A lifting fixture needs a cover that also carries a small sensor post in front of the workpiece.

Datum is the workpiece axis, with x to the right and y to the rear. The plate rests on two upright side plates, 15 mm thick, with outer faces at x = ±72. Their tops run from y = 235 to 360 and have M6 threads at x = ±64.5, y = 250 and 345. The post is 30 x 15 mm and hangs below, on two M5 screws at x = 7.5 and 22.5, y = -92.5.

A 44 mm shaft travels in from the left along y = 0, at the height of this plate, and stops on the axis. It must not touch. The post and sensor weigh well under a kilogram. The fixture rises 200 mm in a second, and 79 mm stay free above the plate at the top. Two a year.

The post is in front of the shaft and the supports are behind it, so the plate has to pass round the shaft on the right. That gives a C shape, open to the left.

The throat is 72 mm wide, which leaves 14 mm on each side of the shaft. It ends at x = 30, 8 mm beyond the shaft. The bridge beside it is 25 mm wide. With only a sensor hanging from it, stiffness matters more than strength, so I use 15 mm plate.

Over the side plates it is 144 mm wide. In front it narrows to 110 mm, which saves weight on the overhang. The material is 6061-T6, routed in one outline with inside radii of 20 mm, drilled and anodised dark grey. Four M6 and two M5 clearance holes are all the fastening it needs.

CAD program (CadQuery, mm):

```python
"""Top plate."""

import cadquery as cq

CLEARANCE = {5: 5.5, 6: 6.6}  # ISO 273, medium

WORK_Y = -420  # the vertical working line stands at x = 0
FIXTURE_X = 72
CHEEK_X = FIXTURE_X - 15 / 2
CHEEK_FACE_Y = -260
CHEEK_STEP_Y = -185
TOP_Y0, TOP_Y1, TOP_THICKNESS = -535, -60, 15
TOP_NECK, TOP_THROAT, TOP_THROAT_X = 110, 72, 30
TOP_SCREWS = [(x, y) for x in (-CHEEK_X, CHEEK_X) for y in (-170, -75)]
SENSOR_POST_X, SENSOR_POST_Y = 15, TOP_Y0 + 15 + 15 / 2
SENSOR_POST_SCREWS = [(SENSOR_POST_X + dx, SENSOR_POST_Y) for dx in (-7.5, 7.5)]

# The piece's own origin is the middle of it; its outline is dimensioned from the station's datum.
middle_y = (TOP_Y0 + TOP_Y1) / 2
datum = (0, -middle_y, 0)

half = TOP_NECK / 2
front, back = WORK_Y - TOP_THROAT / 2, WORK_Y + TOP_THROAT / 2

# A corner is (x, y, radius)
corners = [
    (half, TOP_Y0, 8),
    (half, CHEEK_FACE_Y, 20),
    (FIXTURE_X, CHEEK_STEP_Y, 0),
    (FIXTURE_X, TOP_Y1, 3),
    (-FIXTURE_X, TOP_Y1, 3),
    (-FIXTURE_X, CHEEK_STEP_Y, 0),
    (-half, CHEEK_FACE_Y, 20),
    (-half, back, 8),
    (TOP_THROAT_X, back, 20),
    (TOP_THROAT_X, front, 20),
    (-half, front, 8),
    (-half, TOP_Y0, 8),
]

piece = (
    cq.Workplane("XY", origin=datum)
    .polyline([(x, y) for x, y, radius in corners])
    .close()
    .extrude(TOP_THICKNESS / 2, both=True)
)
for x, y, radius in corners:
    if radius:
        piece = piece.edges(cq.selectors.NearestToPointSelector((x, y - middle_y, 0))).fillet(radius)

for d, seats in ((6, TOP_SCREWS), (5, SENSOR_POST_SCREWS)):
    piece = piece.faces(">Z").workplane(origin=datum).pushPoints(seats).hole(CLEARANCE[d])

result = piece
```
